- Front roller of a household floor robot; it swivels as the robot turns.
- Datum: the roller's axis, 9.5 mm above the floor.
- Turns on a fixed 3 mm stainless pin.
- Fork cheeks 13.6 mm apart, centred on the roller.
- Fork roof 11.3 mm above the axis, the fork's rear wall 10.1 mm behind it. The head of the swivel stem comes within 10.5 mm of it.
- Load up to 15 N, at 0.3 m/s.
- Must not mark hard floors; meets dust, hair and damp.
- No lubrication by the user.
- 50,000 a year.

The axle height fixes the diameter at 19 mm. A width of 13 mm leaves 0.3 mm to each cheek.

The tread is crowned: 9.5 mm radius in the middle and 7.3 mm at the edges. No sharp edge scrubs the floor when the caster swivels.

Acetal runs dry on a stainless pin. The pressure is low, 15 N / (3 × 13 mm) = 0.4 MPa, and at 0.3 m/s the bore slides at only 0.05 m/s. The bore of 3.15 mm leaves running play, so no separate bush is needed.

A solid roller would be thick enough to sink and lose its roundness. Each side therefore has a ring-shaped recess 5.5 mm deep, leaving a 2 mm web between hub and tread. The recesses have 2 degrees of draft and open outward, so a two-part mould that splits round the crown forms the whole roller.

CAD program (OpenSCAD, mm):

```openscad
// Caster roller, drawn on end: its axis, level in use, is z, and the origin is at the middle of its width.

$fn = 96;

LEAD_IN = 0.3;
ROLLER_D = 19;
ROLLER_W = 13;
CROWN = 2.2;
HUB_D = 6.4;
POCKET_D = ROLLER_D - 7;
POCKET_DRAFT = 2;
WEB = 2;
BORE_D = 3.15;
eps = 0.01;

half = ROLLER_W / 2;
r = ROLLER_D / 2;

// The crowned half section, as (radius, z).
module barrel() {
    arc_r = (half * half + CROWN * CROWN) / (2 * CROWN);
    sweep = asin(half / arc_r);
    steps = 32;
    polygon(concat(
        [[0, -half]],
        [for (i = [0 : steps])
            let (a = sweep * (2 * i / steps - 1))
            [r - arc_r + arc_r * cos(a), arc_r * sin(a)]],
        [[0, half]]
    ));
}

// A drafted ring pocket, with its mouth at the upper end face.
module pocket() {
    lean = (half - WEB / 2) * tan(POCKET_DRAFT);
    polygon([
        [HUB_D / 2 + lean, WEB / 2],
        [POCKET_D / 2 - lean, WEB / 2],
        [POCKET_D / 2, half],
        [POCKET_D / 2, half + eps],
        [HUB_D / 2, half + eps],
        [HUB_D / 2, half]
    ]);
}

// Cored hole right through, with a lead-in at the upper mouth.
module bore() {
    polygon([
        [-eps, -half - eps],
        [BORE_D / 2, -half - eps],
        [BORE_D / 2, half - LEAD_IN],
        [BORE_D / 2 + LEAD_IN, half],
        [BORE_D / 2 + LEAD_IN, half + eps],
        [-eps, half + eps]
    ]);
}

rotate_extrude()
    difference() {
        barrel();
        for (side = [0, 1])
            mirror([0, side, 0])
                pocket();
        bore();
    }
```
